- Two of these guide the slider that links a switch's handle to its contacts. They stand 166 mm apart on a 2 mm steel wall.
- The slider is a 3 mm plate with slots 8.3 mm wide. It runs 83 mm to and fro and must neither lift nor bind.
- A 1.6 mm washer, 8.4 mm bore, lies between wall and slider at each guide.
- Worst side load, with a contact stuck: the slider is pushed with 378 N, 108.3 mm off the line where it drives the next lever. That gives 378 × 108.3 / 166 = 247 N per guide. The lever's slant adds up to 58 N, so about 300 N.
- Greased, indoors up to 40 °C.
- 800 a year.

The slider needs a guide that holds it down yet never clamps it. The shank is therefore 8 mm in diameter and 5 mm long: 1.6 mm of washer, 3 mm of slider and 0.4 mm of play. Its shoulder seats on the wall, so peening the tail can't use up that play.

The 14 mm head overlaps the slot by almost 3 mm on each side and keeps the slider from lifting.

The tail is 5 mm, which leaves a 1.5 mm shoulder all round. The slider's middle is 3.3 mm above the wall, so 300 N bends the tail to 300 × 3.3 / 12.3 = 80 MPa.

C10C is soft enough to peen cold. Turning suits 800 a year, since the steps come straight from bar without dies.

CAD program (CadQuery, mm):

```python
"""Guide rivet."""

import cadquery as cq

PLATE = 3
PLAY = 0.2
PIN = 8
WASHER = 1.6
TAIL = 5
WALL = 2


def turned(z, *steps):
    """A stepped pin from height z upward, by diameter and length."""
    p = cq.Workplane("XY")
    for d, length in steps:
        p = p.union(cq.Workplane("XY", origin=(0, 0, z)).circle(d / 2).extrude(length))
        z += length
    return p


def staked(tail, grip, *steps):
    """A pin that stands on a plate at z = 0, its tail peened over behind the plate."""
    return turned(-grip - 1.2, (tail + 2.5, 1.2), (tail, grip), *steps)


result = staked(TAIL, WALL, (PIN, WASHER + PLATE + 2 * PLAY), (14, 2))
```
